- Turns the drum of a boat's towing winch and brings the tow cable's cores out to a slip ring. Distances in mm from the drum's middle; + is the drive end.
- Bearings: bore 25, set screws, inner rings from 102 to 136 on both sides.
- Drum hubs: bore 25, from 56 to 96 on both sides, each cross-bolted with M8 at 80.
- Drive: worm wheel, bore 25, from 154 to 254, keyed 8 x 7.
- Slip ring: bore 25, on the shaft's end, from -146 to at most -188. A 3 mm lead runs from its centre and must come out between bearing and hub.
- Torque 150 Nm at most. Line pull 1.8 kN, anywhere between the hubs.
- Salt spray; the drum must come off for service.
- 25 a year.

Bearings, hubs, worm wheel and slip ring all have a 25 mm bore, so a plain ground bar without shoulders does the job, and every part slides off for service. It is 316 for the spray, 426 long, from -188 to 238.

The drive end is the stressed one. Beside the 4 mm deep keyway 21 mm remain, and 150 Nm makes 16 x 150,000 / (π x 21³) = 82 MPa. At the drum bolt's hole on that side, line pull adds about 52 Nm of bending: 52,000 / (π x 25³ / 32 - 8.4 x 25² / 6) = 79 MPa. The torque passes here too, with 150,000 / (π x 25³ / 16 - 8.4 x 25² / 6) = 68 MPa of shear. Together that is √(79² + 3 x 68²) = 142 MPa, and annealed 316 yields at 205 MPa.

The lead sets the other end. A 12 mm bore enters from the slip ring and stops at -90, short of the drum bolt's 8.4 hole at -80. A 6 mm cross hole at -99 lets the lead out in the only gap there is, the 6 mm between bearing and hub. No drive torque passes through this hollow part.

The model, in CadQuery:

```python
"""Drum shaft."""

import cadquery as cq

PORT, STARBOARD = -1, 1
SIDES = (PORT, STARBOARD)
DRUM_HALF = 56
WINCH_CHEEK_Y = DRUM_HALF + 82
WINCH_SHAFT_D = 25
DRUM_BOLT_Y = DRUM_HALF + 24
WINCH_SHAFT = (-WINCH_CHEEK_Y - 50, WINCH_CHEEK_Y + 100)
DRUM_BOLT_HOLE = 8.4  # M8, ISO 273 fine
INSERT_Y = WINCH_CHEEK_Y - 36
LEAD_BORE, LEAD_BORE_DEPTH, LEAD_EXIT, LEAD_EXIT_Z = 12, 98, 6, 3 - INSERT_Y  # the way through the shaft to the slip ring


def key_seat(radius, width, length, depth, middle):
    """A closed keyway on the +X side of a shaft along Z."""
    return (
        cq.Workplane("XY", origin=(radius - depth, 0, middle))
        .box(depth + 1, width, length, centered=(False, True, True))
        .edges("|X")
        .fillet(width / 2 - 0.001)
    )


end = WINCH_SHAFT[0]
shaft = (
    cq.Workplane("XY", origin=(0, 0, end))
    .circle(WINCH_SHAFT_D / 2)
    .extrude(WINCH_SHAFT[1] - end)
    .edges("%CIRCLE")
    .chamfer(0.5)
    .cut(key_seat(WINCH_SHAFT_D / 2, width=8, length=50, depth=4, middle=191))
)

drum_bolt_holes = (
    cq.Workplane("YZ")
    .pushPoints([(0, side * DRUM_BOLT_Y) for side in SIDES])
    .circle(DRUM_BOLT_HOLE / 2)
    .extrude(WINCH_SHAFT_D / 2, both=True)
)
lead_bore = (
    cq.Workplane("XZ")
    .polyline([
        (0, end),
        (LEAD_BORE / 2, end),
        (LEAD_BORE / 2, end + LEAD_BORE_DEPTH - 0.3 * LEAD_BORE),
        (0, end + LEAD_BORE_DEPTH),
    ])
    .close()
    .revolve(360, (0, 0), (0, 1))
)
lead_exit = (
    cq.Workplane("XZ", origin=(0, 0, LEAD_EXIT_Z))
    .circle(LEAD_EXIT / 2)
    .extrude(-WINCH_SHAFT_D)
)

result = shaft.cut(drum_bolt_holes).cut(lead_bore).cut(lead_exit)
```
